A toy drone's motor sits upright in a lower arm, its leads lying in an open trough. You design the lid that closes both. Datum: fold axis, joint plane between the halves; x along the arm, mm.

The lower half has a 4.2 wide beam and an 8.0 pod at x 15.5. Outboard, a barb 1.6 wide stands 4.42 from the motor axis, its underside at -2.25. A wedge 0.7 high stands behind the pivot, 1.2 wide at x -2.25 and 1.6 at x -1.5. A 2.8 boss passes through the root. The root turns in a fork 6.5 across, under a hinge cap whose roof is at +2.3, and rises 0.2 as the arm folds. The leads leave behind the pivot.

The 6.0 can's front face is at +3.9, with a 2.2 bearing; a propeller hub, 2.7 at its foot and 3.1 above, turns from +5.1 upward, its blades above +8. An O-ring presses on the root at +2.0 with up to 15 N.

It goes on by hand and comes off for a new motor. Load: 10 N sideways at the motor. 800,000 a year.

Screws or glue would slow both assembly and motor changes, so the lid snaps on. It is injection moulded in ABS.

Outboard, two ribs carry a bar that hooks under the barb by 0.3 mm. The ribs stand free for 4.45 mm. Without taper they would strain by 1.5 x 1.07 x 0.3 / 4.45² = 2.4%; thinning to 0.88 mm at the bar lowers that. The faces behind the bar lean 3 degrees, so the mould's halves shut there and no slide is needed. Two faces at each rib need care of their own. Upright, the sides of the window between the ribs would drag on the steel over 4.5 mm, so the window widens upward by 0.55 degrees a side, from 1.8 mm at the bar. Behind the ribs only the lower mould half can reach, and there the pod's usual lean would be an undercut of 2.1 x tan 0.55° = 0.02 mm. So the pod leans 0.55 degrees the other way behind them, which takes 0.05 mm off its wall at the joint plane.

At the root, a slot takes the wedge and keeps the bar drawn under its barb. The beam's roof is 1.25 mm thick and covers the leads.

The pod's ceiling lies 0.15 mm above the can, so a long can still lets the halves close. A 4.9 mm hole clears bearing and hub. The pivot bore is 3.0 mm, 0.2 mm over the boss.

The model, in CadQuery:

```python
"""Upper arm. The fold axis is x = y = 0, and the joint plane lies at z = 19."""

from math import radians, tan
import cadquery as cq

ARM_WALL = 1.05
DRAFT, CORE_DRAFT, SHUT_OFF = 1, 0.55, 3  # outer faces; long bores and posts; edges along which the mould's halves shut on each other
GAP, PLAY = 0.1, 0.2  # a side, between neighbouring mouldings; in all, in running and slip fits
LEAD_IN = 0.3
ARM_LENGTH = 15.5  # fold axis to rotor axis
BOSS_D = 2.8
ARM_W, ARM_SEAM, ARM_Z1 = 4.2, 19, 21
ARM_EDGE_R, DUCT_BLEND_R = 0.3, 0.5
ROOT_R, ROOT_BACK = 3.1, -0.25  # the root is open behind the pivot
CHANNEL_W, ROOF_Z = ARM_W - 2 * ARM_WALL, ARM_Z1 - 1.25
SLEEVE_BACK = 2.45  # a sleeve keeps the leads off the boss
DOWEL_W = 1.1
DOWEL_TAPER = 15
POD_D = 8
POD_Z1 = 24.1
POD_EDGE_R, POD_HOLE = 0.3, 4.9
DUCT_W, DUCT_REACH, DUCT_R = 3.7, 5.1, 0.6
LATCH_W, LATCH_RIB, LATCH_REACH, LATCH_Z0, LATCH_Z1, LATCH_BAR = 3.9, 1.05, 5.22, 15.6, 23.2, 1.05
LATCH_T, LATCH_ROOT_Z, LATCH_ROOT_R = 1.1, 21.1, 0.3  # the ribs taper from this root and stand free of the pod for 4.45, so that they bend by 2.2% at most as the latch shuts
LATCH_R = POD_D / 2 + (ARM_SEAM - LATCH_Z0 - LATCH_BAR) * tan(radians(SHUT_OFF))  # the bar's hooking edge
MOTOR_D = 6
CEILING_Z = POD_Z1 - ARM_WALL
MOTOR_BORE = 6
CAP_POST_D = 1.5


def slope(degrees):
    return tan(radians(degrees))


def turned(x, points):
    """A solid of revolution about the upright axis at x from its (radius, z) outline."""
    return (
        cq.Workplane("XZ", origin=(x, 0, 0))
        .polyline(points)
        .close()
        .revolve(360, (0, 0, 0), (0, 1, 0))
        .rotate((x, 0, 0), (x, 0, 1), 180)
    )


def drafted(x0, length, width, height, angle, z=ARM_SEAM, corner_r=0):
    """A block from x0 onward, drawn up by height; its sides close in by angle."""
    plan = cq.Sketch().rect(length, width)
    if corner_r:
        plan = plan.vertices().fillet(corner_r)
    return cq.Workplane("XY", origin=(x0 + length / 2, 0, z)).placeSketch(plan).extrude(height, taper=angle)


def cone(x, radius, height, angle):
    """A round post on the joint plane; its side closes in by angle."""
    return cq.Workplane(obj=cq.Solid.makeCone(radius, radius - height * slope(angle), height, cq.Vector(x, 0, ARM_SEAM)))


def arm_half():
    """Root, beam and cable duct, from the seam up."""
    height = ARM_Z1 - ARM_SEAM
    duct = (
        drafted(ARM_LENGTH - DUCT_REACH, DUCT_REACH - 1, DUCT_W, POD_Z1 - ARM_SEAM, CORE_DRAFT, corner_r=DUCT_R)
        .faces(">Z")
        .edges()
        .fillet(POD_EDGE_R)
    )
    beam = drafted(0, ARM_LENGTH, ARM_W, height, DRAFT).edges("|X and >Z").fillet(ARM_EDGE_R)
    blend = cq.selectors.BoxSelector((ROOT_R, -1, ARM_Z1 - 0.01), (ARM_LENGTH - POD_D / 2, 1, ARM_Z1 + 0.01))
    return (
        duct.union(beam)
        .edges("|Y")
        .edges(blend)
        .fillet(DUCT_BLEND_R)
        .union(cone(0, ROOT_R, height, DRAFT))
    )


def arm_room():
    """The way of the motor leads: up the duct, along the beam, round the sleeve and out at the back."""
    height = ROOF_Z - ARM_SEAM
    channel = drafted(ROOT_R, ARM_LENGTH - DUCT_REACH + 1.5 * ARM_WALL - ROOT_R, CHANNEL_W, height, DRAFT)
    back = drafted(ROOT_BACK - 2 * ROOT_R, 2 * ROOT_R, 3 * ROOT_R, height, DRAFT)
    sleeve = cone(0, SLEEVE_BACK, height, -DRAFT)
    duct = drafted(
        ARM_LENGTH - DUCT_REACH + ARM_WALL,
        DUCT_REACH - ARM_WALL - CAP_POST_D,
        DUCT_W - 2 * ARM_WALL,
        CEILING_Z - ARM_SEAM,
        CORE_DRAFT,
    )
    return back.cut(sleeve).union(channel.union(duct))


def dowel(height, reach):
    """Narrowest toward the back."""
    front = -BOSS_D / 4
    side = [(x, DOWEL_W / 2 + (x + SLEEVE_BACK) * slope(DOWEL_TAPER)) for x in (-reach, front)]
    return (
        cq.Workplane("XY", origin=(0, 0, ARM_SEAM))
        .polyline([(x, -y) for x, y in side] + side[::-1])
        .close()
        .extrude(height, taper=DRAFT)
    )


def pivot_bore():
    return cq.Workplane("XY", origin=(0, 0, ARM_SEAM)).circle((BOSS_D + PLAY) / 2).extrude(ARM_Z1 - ARM_SEAM)


def upper_pod():
    return cone(ARM_LENGTH, POD_D / 2, POD_Z1 - ARM_SEAM, CORE_DRAFT)


def latch_room():
    """The room behind the latch's bar, with its lead-in, and a slit between the pod and each rib. Its sides lean by SHUT_OFF and the pod's face by CORE_DRAFT, so that all of it draws down."""
    height = POD_Z1 - ARM_SEAM
    depth = LATCH_ROOT_Z - LATCH_Z0
    spread = 2 * depth * slope(SHUT_OFF)
    y = (LATCH_W - LATCH_RIB) / 2
    slits = (
        cq.Workplane("XY", origin=(ARM_LENGTH + LATCH_REACH - LATCH_T - 1.2 / 2, 0, LATCH_Z0))
        .pushPoints([(0, -y), (0, y)])
        .rect(1.2 + spread, LATCH_RIB + GAP + spread)
        .extrude(depth, taper=SHUT_OFF)
        .edges("|Y and >Z")
        .edges(">X")
        .fillet(LATCH_ROOT_R)
    )
    lip = LATCH_R + (LATCH_BAR - 0.4) * slope(SHUT_OFF)
    bar_room = turned(
        ARM_LENGTH,
        [(0, LATCH_Z0), (lip + 0.2, LATCH_Z0), (lip, LATCH_Z0 + 0.4), (POD_D / 2, ARM_SEAM), (0, ARM_SEAM)],
    )
    # the pod's cone upside down: narrowest at the joint plane
    pod = cone(ARM_LENGTH, POD_D / 2 - height * slope(CORE_DRAFT), height, -CORE_DRAFT)
    return slits.union(bar_room).cut(pod)


def latch_loop():
    """Two springy ribs and a bar that hooks under the lower half's barb."""
    loop = drafted(
        ARM_LENGTH + LATCH_REACH + GAP / 4 - 2.5, 2.5, LATCH_W, LATCH_Z1 - LATCH_Z0, CORE_DRAFT, z=LATCH_Z0, corner_r=PLAY
    )
    top = (
        cq.Workplane("XZ")
        .polyline([
            (ARM_LENGTH + LATCH_REACH, LATCH_ROOT_Z + GAP),
            (ARM_LENGTH + LATCH_REACH, POD_Z1),
            (ARM_LENGTH + MOTOR_D / 2, POD_Z1),
            (ARM_LENGTH + MOTOR_BORE / 2 + 0.4, LATCH_Z1),
        ])
        .close()
        .extrude(LATCH_W, both=True)
    )
    # window between the ribs, drawn upward
    z, height = LATCH_Z0 + LATCH_BAR, POD_Z1 - LATCH_Z0
    y0 = LATCH_W / 2 - LATCH_RIB
    y1 = y0 + height * slope(CORE_DRAFT)
    window = (
        cq.Workplane("YZ", origin=(ARM_LENGTH, 0, 0))
        .polyline([(-y0, z), (y0, z), (y1, z + height), (-y1, z + height)])
        .close()
        .extrude(POD_D, both=True)
    )
    return loop.cut(top).cut(window).cut(latch_room())


def make_upper_arm():
    r = MOTOR_BORE / 2
    motor_room = turned(
        ARM_LENGTH,
        [
            (0, ARM_SEAM),
            (r + 0.15, ARM_SEAM),
            (r + 0.04, ARM_SEAM + LEAD_IN),
            (r, CEILING_Z),
            (POD_HOLE / 2, CEILING_Z),
            (POD_HOLE / 2 + GAP, POD_Z1),
            (0, POD_Z1),
        ],
    )
    return (
        upper_pod()
        .faces(">Z")
        .edges()
        .fillet(POD_EDGE_R)
        .cut(latch_room())  # turns the pod's lean round behind the latch's ribs
        .union(arm_half())
        .union(latch_loop())
        .cut(arm_room())
        .cut(dowel(ROOF_Z - ARM_SEAM, ROOT_R))
        .cut(pivot_bore())
        .cut(motor_room)
    )


result = make_upper_arm()
```
